The pale middle section of a folding razor's handle, on its far side, is what the user's fingers rest on, often wet and soapy. It is glued to a flat brass plate, whose outline it follows (19.4 mm wide at x = -78 and 17.6 mm at x = -45, measured from the blade's pivot with the handle running toward minus x), and it fills the space between two upright coloured strips, 53.5 mm apart, at x = -87.5 and x = -34, which lean 5 and 3 degrees from square, toward each other as y rises, and stand 2.5 mm high at the crown. Two 1.6 mm pins at (-78, -6.9) and (-45, -8), their ends peened flush into the cover, back up the glue against a 50 N push from the hand, and 200 covers are needed a year.

A mould doesn't pay for 200 pieces, so I mill this cover from cream acetate slab, which stands up to soap and water and polishes well. The back is flat for the glue and for holding the slab down.

The top is a shallow elliptical crown, 2.5 mm high to run on from the strips. I make the ellipse 0.4 mm wider than the outline on each side. That leaves an upright land of about 0.7 mm at the rim, where a full ellipse would curve in right from the plate and leave nothing upright to sand flush with it.

The ends follow the lean of the strips, with 0.05 mm left for glue at each. The pin holes are 1.7 mm, with 60-degree countersinks opening to 2.6 mm. These are 0.78 mm deep, so 1.7 mm of straight hole remains below them. If the glue let go, 50 N on the two pins would press on that length with under 10 MPa.

The model, in FreeCAD:

```python
"""Far middle cover. Origin on the blade's pivot in x and y; the flat back lies on z = 0 and the crown faces down, toward -z."""

import math
import FreeCAD as App
import Part
from FreeCAD import Vector

COVER_H = 2.5
WEDGE_PIN_X, END_PIN_X, BONE_PINS_X, NOSE_PIN_X = -123, -98, (-78, -45), -25
HANDLE = [(-133, 3.1, 10.6), (WEDGE_PIN_X, 0.6, 10.9), (END_PIN_X, -4.5, 10.4), (BONE_PINS_X[0], -6.9, 9.7), (BONE_PINS_X[1], -8, 8.8),
          (NOSE_PIN_X, -6.1, 7.9), (-11, -3.1, 7.1), (0, 0, 6.2), (4.5, 1.1, 5.1), (7.5, 1.7, 3.3), (10, 2.2, 0.8)]
END_TIP, NOSE_TIP = (-131.3, 2.7), (9.4, 2.1)
STATIONS = 48
END_DROP, END_POWER, NOSE_POWER = 0.7, 28, 14  # how far, and how late, the crown rolls down at the wide end and the nose
CROWN_LAP = 0.4  # the crown is wider than the outline, which leaves an upright land at the rim
MIDDLE = {x: (x, y) for x, y, _ in HANDLE}
WIDE_JOINT, SLIM_JOINT = (-88.4, -5.8, -5), (-33.2, -7.1, 183)  # x, y and lean of a plane one glue line behind each coloured strip, facing this cover
FIBRE_T = 0.8
GLUE = 0.05  # glue line on each face of a strip
BONE_AT = FIBRE_T + 2 * GLUE
HOLE_D = 1.7
PIN_END_D = 2.6
COVER_SINK = 60
SINK_RISE = 1  # the countersinks start this far above the crown
REACH = 100  # longer than the cover
UP = Vector(0, 0, 1)


def stations():
    """Even sections along the handle: middle, direction across, half width and height of the crown."""
    curve, rows = Part.BSplineCurve(), []
    curve.interpolate([Vector(*row) for row in HANDLE])
    guide = curve.toShape()
    for t in (i / STATIONS for i in range(STATIONS + 1)):
        at = guide.getParameterByLength(t * guide.Length)
        point, way = guide.valueAt(at), guide.tangentAt(at)
        drop = END_DROP * (2 * t - 1) ** (END_POWER if t < 0.5 else NOSE_POWER)
        side = Vector(-way.y, way.x, 0).normalize()
        rows.append((Vector(point.x, point.y, 0), side, point.z, COVER_H * (1 - drop)))
    return rows


def handle_outline():
    upper, lower = (
        [middle + side * (way * half) for middle, side, half, _ in stations()[1:-1]]
        for way in (1, -1)
    )
    rim = Part.BSplineCurve()
    rim.interpolate([*upper, Vector(*NOSE_TIP, 0), *reversed(lower)])
    end = Part.Arc(lower[0], Vector(*END_TIP, 0), upper[0])
    return Part.Face(Part.Wire([rim.toShape(), end.toShape()]))


def crown():
    """The handle's rounded top, which this cover shares with the strips at its ends."""
    sections = [
        Part.Wire(Part.Ellipse(middle + side * (half + CROWN_LAP), middle + UP * high, middle).toShape())
        for middle, side, half, high in stations()
    ]
    pillow = Part.makeLoft(sections, True, False, False, 8)
    return pillow.common(handle_outline().extrude(UP * (2 * COVER_H)))


def make_cover(joints, pins):
    """The crown between joints, drilled for its pins."""
    cover = crown()
    for x, y, lean in joints:
        room = Part.makeBox(REACH, 2 * REACH, 2 * REACH, Vector(BONE_AT, -REACH, -REACH))
        room.Placement = App.Placement(Vector(x, y, 0), App.Rotation(UP, lean))
        cover = cover.common(room)
    slope = math.tan(math.radians(COVER_SINK / 2))
    sink_d = PIN_END_D + 2 * SINK_RISE * slope
    for x in pins:
        top = Vector(*MIDDLE[x], COVER_H + SINK_RISE)
        hole = Part.makeCylinder(HOLE_D / 2, REACH, top, -UP)
        sink = Part.makeCone(sink_d / 2, 0, sink_d / 2 / slope, top, -UP)
        cover = cover.cut(hole.fuse(sink))
    return cover


piece = make_cover((WIDE_JOINT, SLIM_JOINT), BONE_PINS_X)

result = piece.mirror(Vector(0, 0, 0), UP)
Part.show(result)
```
